A greeter robot's chest frame stands on a square steel column, 40 x 40 mm with a 2 mm wall. We need the piece that ends the column and takes the chest. Forty a year.

Take the column's axis as datum. The chest floor is a flat 6 mm plate with four 9 mm holes at (±29, ±29) mm. A cable grommet in its centre hangs 2 mm below it and is 34 mm across. The loom comes up inside the column and through that grommet.

During assembly, shells with a 112 mm round hole are lowered over the column before the chest goes on. After that only the top can be reached. The joint carries up to 25 N m in any direction, from a push on the chest and both arms held out. It is dry indoors.

The piece joins a steel tube, so I make it of S235 and weld it on. It is a flat disc, laser-cut, 8 mm thick and 108 mm across. That passes the shells' 112 mm hole with 2 mm to spare all round.

Nobody can hold a nut below once the shells are on, so the four holes are tapped M8 in the disc itself. Eight millimetres gives a thread as long as its diameter. The holes lie 41 mm from the axis, which leaves 9 mm of steel to the rim. At 25 N m along the diagonal, one screw pulls 25 / 0.082 = 305 N, little for an M8.

The centre hole is 35 mm. It clears the 34 mm grommet lip, and it is smaller than the tube's 36 mm inside, so the disc covers the whole end of the tube wall for welding.

The model, in FreeCAD:

```python
"""Column cap."""

import FreeCAD as App
import Part
from FreeCAD import Vector

Z = Vector(0, 0, 1)
SIDES = (1, -1)  # the two signs, for x and for y


def grid(x, y, at=(0, 0)):
    """The four corners (+-x, +-y) about a point."""
    return [(at[0] + i * x, at[1] + j * y) for j in SIDES for i in SIDES]


CAP_T = 8
COLUMN_WAY = 35
CAP_D = 108
CAP_BOLTS = grid(29, 29)


def level(points, z):
    return [Vector(x, y, z) for x, y in points]


def drill(shape, starts, way, d, depth):
    return shape.cut([Part.makeCylinder(d / 2, depth, at, way) for at in starts])


cap = Part.makeCylinder(CAP_D / 2, CAP_T)
cap = cap.cut(Part.makeCylinder(COLUMN_WAY / 2, CAP_T))
cap = drill(cap, level(CAP_BOLTS, 0), Z, 8, CAP_T)

result = cap
Part.show(result)
```
